Each leg of a motion platform ends in a joint that swivels about a mounting plate's normal and tips about a cross pin. Please design the piece between the two.

Heights are from the plate's face. Two 30204 taper roller bearings (bore 20) carry it, with the backs of their inner rings at 3 and 36 mm. An M20 × 1 nut, 9.6 thick, goes below the lower one. The housing is closed at −9.5. A lip seal for a 26 mm shaft sits at 37 to 41, and the housing ends at 46.

The pin is 12 mm, at 78. It runs in two needle bearings 12 × 18 × 12, with a 24 × 1.5 thrust washer on each side, in a fork slot 30.2 wide. The fork's floor is 24 from the pin.

The leg leans up to 36° and pushes with 3.6 kN, or 20 kN in a rare end-stop blow. 480 a year.

The rare blow governs. At 36° it puts 11.8 kN sideways on the pin, about 46 mm above the upper bearing's load centre. On the 20 mm journal that is 543 N m / 785 mm³ ≈ 690 MPa, plus about 50 from the push. Mild steel would bend, so the stud is 42CrMo4, which in its tempered state yields at about 750. That leaves almost no margin, so a stud that has taken a blow is replaced.

It is turned from 40 mm diameter: ball end, 26 mm neck for the seal, journal and thread. The journal is then ground. It meets the shoulder at 36 in a fillet of 0.8 mm, which clears the 1 mm corner of the bearing's inner ring. A sharp corner is one that no grinding wheel can cut and where a crack would start, as the blow still bends the journal there with 11.8 kN × 42 mm / 785 mm³ ≈ 630 MPa. The head starts at 47, 1 mm clear of the housing, and the ball end's 20 mm radius clears the fork's floor by 4.

Two milled flats, 28 apart, face the fork. The washers sink 0.6 into them, which makes 29.8 over both and leaves 0.4 of end play. The eye is reamed to 17.97, so the needle bearings press in.

The part in FreeCAD (millimetres):

```python
"""Swivel stud."""

import FreeCAD as App
import Part
from FreeCAD import Vector

LEAD_IN = 0.5
CUP_PRESS = 0.03
PIN_H = 78  # from a plate's face to the cross pin
SEAT_H = 46
JOURNAL_D = 20
JOURNAL_ROOT = 0.8  # fillet at the shoulder; clears the 1 mm corner of the bearing's inner ring
TAPER_W = 15.25
CONE_Z = 36
SPACER_T = 2.5
SPACER_Z = CONE_Z - TAPER_W - SPACER_T
LOWER_CONE_Z = SPACER_Z - TAPER_W
NECK_D = 26
LOCK_PITCH = 1
LOCK_NUT_T = 9.6
RELIEF_W = 2
STUD_D, STUD_W = 40, 28
STUD_HEAD_Z, STUD_END_Z = SEAT_H + 1, LOWER_CONE_Z - LOCK_NUT_T - 1
NEEDLE_D = 18
EYE_D = NEEDLE_D - CUP_PRESS  # reamed under size, up to N6: the eye rounds and sizes the drawn cups
WASHER_D = 24
WASHER_SINK = 0.6


def outline(corners):
    """Points round a half section whose corners are (diameter, z) or (diameter, z, chamfer)."""
    points = [Vector(corner[0] / 2, 0, corner[1]) for corner in corners]
    result = []
    for k, corner in enumerate(corners):
        if len(corner) == 2:
            result.append(points[k])
        else:
            for step in (-1, 1):
                direction = points[(k + step) % len(points)] - points[k]
                direction.normalize()
                result.append(points[k] + direction * corner[2])
    return result


def half_section(corners):
    points = outline(corners)
    return Part.Face(Part.makePolygon(points + points[:1]))


def relief(size, pitch):
    return round(size - 1.6 * pitch, 1)


def locked_journal(size, end, nut_face, shoulder, fit=0):
    """A journal with its fine thread at the lower end, and the relief that the lock nut's face lies over."""
    groove = relief(size, LOCK_PITCH)
    return [(size, end, 0.8), (size, nut_face - RELIEF_W / 2), (groove, nut_face - RELIEF_W / 2), (groove, nut_face + RELIEF_W / 2),
            (size - fit, nut_face + RELIEF_W / 2, 0.3), (size - fit, shoulder)]


STUD = [(0, STUD_END_Z), *locked_journal(JOURNAL_D, STUD_END_Z, LOWER_CONE_Z, CONE_Z), (NECK_D, CONE_Z, LEAD_IN), (NECK_D, STUD_HEAD_Z),
        (STUD_D, STUD_HEAD_Z, LEAD_IN), (STUD_D, PIN_H), (0, PIN_H)]

part = half_section(STUD).revolve(Vector(0, 0, 0), Vector(0, 0, 1), 360)
shoulder = [e for e in part.Edges
            if isinstance(e.Curve, Part.Circle)
            and abs(e.CenterOfMass.z - CONE_Z) < 0.01
            and abs(e.Curve.Radius - JOURNAL_D / 2) < 0.01]
part = part.makeFillet(JOURNAL_ROOT, shoulder)

dome = Part.makeSphere(STUD_D / 2, Vector(0, 0, PIN_H), Vector(0, 0, 1), 0, 90, 360)
part = part.fuse(dome).removeSplitter()

for side in (1, -1):
    outward = Vector(side, 0, 0)
    floor_x = STUD_W / 2 - WASHER_SINK
    part = part.cut(Part.makeBox(STUD_D, STUD_D, 2 * STUD_D,
                                 Vector(side * (STUD_W + STUD_D) / 2 - STUD_D / 2, -STUD_D / 2, PIN_H - STUD_D)))
    part = part.cut(Part.makeCylinder((WASHER_D + 0.2) / 2, WASHER_SINK, Vector(side * floor_x, 0, PIN_H), outward))
    part = part.cut(Part.makeCone(EYE_D / 2, EYE_D / 2 + LEAD_IN, LEAD_IN,
                                  Vector(side * (floor_x - LEAD_IN), 0, PIN_H), outward))

part = part.cut(Part.makeCylinder(EYE_D / 2, STUD_W, Vector(-STUD_W / 2, 0, PIN_H), Vector(1, 0, 0)))

result = part.removeSplitter()
Part.show(result)
```
